People must be able to stop a humanoid robot by hitting a button on its front. This cover, the lower half of the chest, carries that button. Datum: the waist's vertical axis, x forward, y left; heights from the waist band's lower edge.

- Button: in the middle, within reach of both sides. Thread 16 mm, head Ø30, standing 27 above its seat; contacts reach 34 behind it.
- A tote held against the chest shouldn't press it by accident.
- Frame: a plate whose front face is at x 54, with M3 threads at y ±42, height 192.
- The upper chest is joined on at height 278 and has two screws of its own. It is fullest at height 365, x 134.
- The side covers end at x 24 (height 107), 45 (167) and 63 (246).
- The waist band's top edge is an arch, 63 high in the middle, radius 400.
- 40 a year, visible.

The button has to be easy to hit by hand and hard to hit with a box. So it sits in a round well, with its seat at x 104, height 245. The chest's surface is at about x 122 there, and the head stands only some 9 proud of it. With the well alone, a flat tote wall that reaches up to the fullest part of the chest would stay 3 clear of the head while upright, but touch it once its foot leans in by 1.4°; a lower one could press it outright. So two upright ribs, 4 thick and 100 apart, stand one on each side of the well, from height 220 to 270 and out to x 134. A flat wall that spans both bears on them, 3 ahead of the head, whichever way it leans, and a hand still goes in between; for its sake their front edges are round. A tote's corner, a wall that ends between the ribs, or one that bulges in by more than 3 can still get at the button, so totes are to be carried flat and in the middle. The well is Ø54, which leaves 12 round the head for fingers that twist it free again.

The well's floor is 3 thick, with a hole of 16.4, and its wall is 2. Behind it the contacts end at x 70, 16 clear of the frame plate.

Blows on the button go through the skin into two posts of Ø10, about 50 long, that stand on the frame at height 192, and into the upper chest, bonded on at 278. M3 screws sit at the posts' feet, in bores open to the front.

Printed PA12, 2 thick and painted, makes skin, well, ribs and posts in one.

The part in CadQuery (millimetres):

```python
"""Chest lower."""

import math
import cadquery as cq


def bolt_circle(radius, count, start=0.0):
    return [(radius * math.cos(a), radius * math.sin(a)) for a in (math.radians(start + 360 * k / count) for k in range(count))]


def rods(x, spots, d, length):
    """Cylinders along X from points (y, z), for bosses or holes."""
    return cq.Workplane("YZ", origin=(x, 0, 0)).pushPoints(spots).circle(d / 2).extrude(length)


FIX_CLEAR = 3.4
FIX_FLOOR = 2.3
FIX_BOSS = 9
FIX_SINK = 6.2
WALL, SEAM = 2, 0.6
TORSO_ROWS = [(-8, -66, 66, 66, 2), (15, -72, 65, 68, 2), (40, -82, 65, 74, 2.05), (64, -88, 68, 80, 2.1), (100, -91, 80, 90, 2.2), (155, -102, 98, 108, 2.4), (215, -110, 116, 120, 2.55), (290, -108, 130, 128, 2.7),
              (365, -120, 134, 130, 2.9), (420, -132, 126, 132, 3.2), (460, -128, 114, 132, 3.2), (500, -111, 99, 127, 3), (526, -95, 86, 112, 2.6), (546, -72, 72, 82, 2.3), (557, -47, 63, 56, 2)]


def evened(rows, count):
    """Rows at even steps, on curves that pass through the given ones and never overshoot them."""
    steps = [math.hypot(b[0] - a[0], max(abs(v - u) for u, v in zip(a[1:4], b[1:4]))) for a, b in zip(rows, rows[1:])]
    rates = [[(v - u) / h for u, v in zip(a, b)] for a, b, h in zip(rows, rows[1:], steps)]
    slopes = [rates[0], *([2 * p * q / (p + q) if p * q > 0 else 0 for p, q in zip(a, b)] for a, b in zip(rates, rates[1:])), rates[-1]]
    out = []
    for i in range(count):
        s, k = i * sum(steps) / (count - 1), 0
        while k < len(steps) - 1 and s > steps[k]:
            s, k = s - steps[k], k + 1
        t, h = s / steps[k], steps[k]
        out.append([(1 + 2 * t) * (1 - t) ** 2 * a + t * (1 - t) ** 2 * h * p + t * t * (3 - 2 * t) * b + t * t * (t - 1) * h * q for a, b, p, q in zip(rows[k], rows[k + 1], slopes[k], slopes[k + 1])])
    return out


def closed_curve(points):
    edge = cq.Edge.makeSpline([cq.Vector(*p) for p in points], periodic=True, parameters=list(range(len(points) + 1)))
    return cq.Wire.assembleEdges([edge])


def section(z, back, front, half, full):
    points = []
    for c, s in bolt_circle(1, 20, 198):
        r = (abs(c) ** full + abs(s) ** full) ** (-1 / full)
        points.append(((back + front) / 2 + (front - back) / 2 * r * c, half * r * s, z))
    return closed_curve(points)


def body(rows, wall=0.0, ends=(-1, -1)):
    """A smooth solid along Z through rows. With a wall it is the room inside, whose ends lie so far inside the first and last row."""
    if wall:
        near = [(max(k - 1, 0), min(k + 1, len(rows) - 1)) for k in range(len(rows))]
        walls = [[wall * min(math.hypot(1, (q - p) / (rows[b][0] - rows[a][0])), 2.5) for p, q in zip(rows[a][1:4], rows[b][1:4])] for a, b in near]
        shifts = [ends[0], *[0] * (len(rows) - 2), -ends[1]]
        rows = [(r[0] + dz, r[1] + w[0], r[2] - w[1], r[3] - w[2], r[4]) for r, w, dz in zip(rows, walls, shifts)]
    return cq.Workplane(obj=cq.Solid.makeLoft([section(*r) for r in evened(rows, 2 * len(rows) - 1)]))


CAGE_FRONT = 54  # outer face of the front plate
BAND_SADDLE = (63, 400)  # height and radius of the band's upper edge, seen from the front
PANEL_FIXES = [(-42, 192), (42, 192)]
FLANK_SEAM = [(-66, 30), (-70, 87), (-72, 122), (-80, 158), (-81, 211), (-74, 266), (-74, 314), (-82, 376), (-88, 427), (-80, 471), (-57, 505), (-18, 527), (25, 524), (62, 505), (88, 460), (92, 400), (83, 326),
              (63, 246), (45, 167), (24, 107), (8, 30)]
PANEL_JOINT = 278  # chest, back and right flank are printed in two and bonded here, since the chamber takes 380
STOP_X, STOP_Z, STOP_WELL = 104, 245, 54  # the floor of the stop button's well, and its diameter
PORT_FLOOR = 3
PORT_THREAD = 16
STOP_RIBS = (134, 50, 4, (220, 270))  # they keep a tote's wall off the stop button: their front, distance from the middle, thickness and heights


def under_saddle(gap):
    return cq.Workplane("YZ").moveTo(0, BAND_SADDLE[0] - BAND_SADDLE[1]).circle(BAND_SADDLE[1] + gap).extrude(150, both=True)


def between_seams(gap):
    """What belongs to the flanks, right through the torso."""
    points = []
    for x, z in FLANK_SEAM:
        reach = math.hypot(x, z - 300)
        points.append((x + gap * x / reach + math.copysign(gap, x + 30), z + gap * (z - 300) / reach))
    return cq.Workplane("XZ", origin=(0, -200, 0)).spline(points).close().extrude(-400)


def stop_ribs():
    """One on each side of the stop button, round in front. They begin in the middle of the torso's wall."""
    front, inner, thick, (low, high) = STOP_RIBS
    r = thick / 2
    back = STOP_X - r
    return (
        cq.Workplane("XY", origin=(0, 0, low))
        .pushPoints([((back + front) / 2, s * (inner + r)) for s in (-1, 1)])
        .slot2D(front - back, thick)
        .extrude(high - low)
        .cut(body(TORSO_ROWS, WALL / 2))
    )


stop = [(0, STOP_Z)]
well = rods(STOP_X - PORT_FLOOR, stop, STOP_WELL + 2 * WALL, 50)
room = body(TORSO_ROWS, WALL, (-1, WALL)).cut(well)
shell = body(TORSO_ROWS).cut(room)

panel = (
    shell.intersect(cq.Workplane("XY").box(200, 400, PANEL_JOINT, centered=(False, True, False)))
    .cut(under_saddle(SEAM))
    .cut(between_seams(SEAM))
)

# Posts end in the middle of the torso's wall
posts = rods(CAGE_FRONT, PANEL_FIXES, FIX_BOSS + 1, 100).intersect(body(TORSO_ROWS, WALL / 2))

result = (
    panel.union(posts)
    .cut(rods(CAGE_FRONT - 1, PANEL_FIXES, FIX_CLEAR, 5))
    .cut(rods(CAGE_FRONT + FIX_FLOOR, PANEL_FIXES, FIX_SINK, 130))
    .union(stop_ribs())
    .cut(rods(STOP_X, stop, STOP_WELL, 50))
    .cut(rods(STOP_X, stop, PORT_THREAD + 0.4, -PORT_FLOOR))
)
```
